Two upright posts carry a crate lift at the back of a cart. This part ties the outer side of one post to the steel body frame, and must keep it from tilting lengthwise.

Take the post's front lower corner as zero, with y to the rear and z up. The post is an 80 mm deep aluminium tube with 6 mm walls. Its outer side has M6 threads at y = 18 and 64 mm, at heights of 36, 166 and 306 mm. The frame's steel floor is at z = 0. A steel cross rail ends at y = 0, from z = 299 to 339 mm, and runs past the post's outer side.

A guard stands 25 mm outside the post. The lift's load and braking give 160 N m per post. The post must come off for service. Quantity: 100 a year.

A flat plate in the plane of the tilt is the stiffest simple tie. It is laser-cut from 8 mm S235 and welded to the floor along its lower edge and to the rail's rear face along its front edge. The two welds lie at the bottom and the top, so they share the moment over 319 mm, from the floor to the middle of the rail. Both are laid on the plate's outer side only, because the post lies flat against the inner one.

The post is screwed on with six M6 through 6.6 mm holes, and comes off without touching the welds. The holes spread over 270 mm. With 160 N m, the farthest screw, 139 mm from the group's centre, takes 160,000 × 139 / 76,100 = 290 N, which clamping friction holds.

The plate is 80 mm deep at the top, like the post, and 90 mm at the floor for a longer weld. Plate and screw heads together stand 14 mm out of the 25 available. The free upper corner is rounded to 8 mm.

CAD program (CadQuery, mm):

```python
"""Post foot, in the cart's coordinates: the brief's zero lies at y = 1220, z = 434, and the post's outer side at x = 258."""

import cadquery as cq

CLEARANCE = {2: 2.4, 2.5: 2.9, 3: 3.4, 4: 4.5, 5: 5.5, 6: 6.6, 8: 9, 10: 11}  # ISO 273 medium

FLOOR = 434
SHEET = 2
DECK = 775
FRAME_TOP = DECK - SHEET
POST_X = (218, 258)
POST_Y = (1220, 1300)

GRIP = 8
POST_BOLTS = [(y, z) for y in (1238, 1284) for z in (470, 600, 740)]

foot = (
    cq.Workplane("YZ", origin=(POST_X[1], 0, 0))
    .polyline([(POST_Y[0], FLOOR), (POST_Y[1] + 10, FLOOR), (POST_Y[1], FRAME_TOP), (POST_Y[0], FRAME_TOP)])
    .close()
    .extrude(GRIP)
    .faces(">Z").edges(">Y").fillet(8)
    .faces(">X").workplane(origin=(0, 0, 0))
    .pushPoints(POST_BOLTS)
    .hole(CLEARANCE[6])
)

result = foot
```
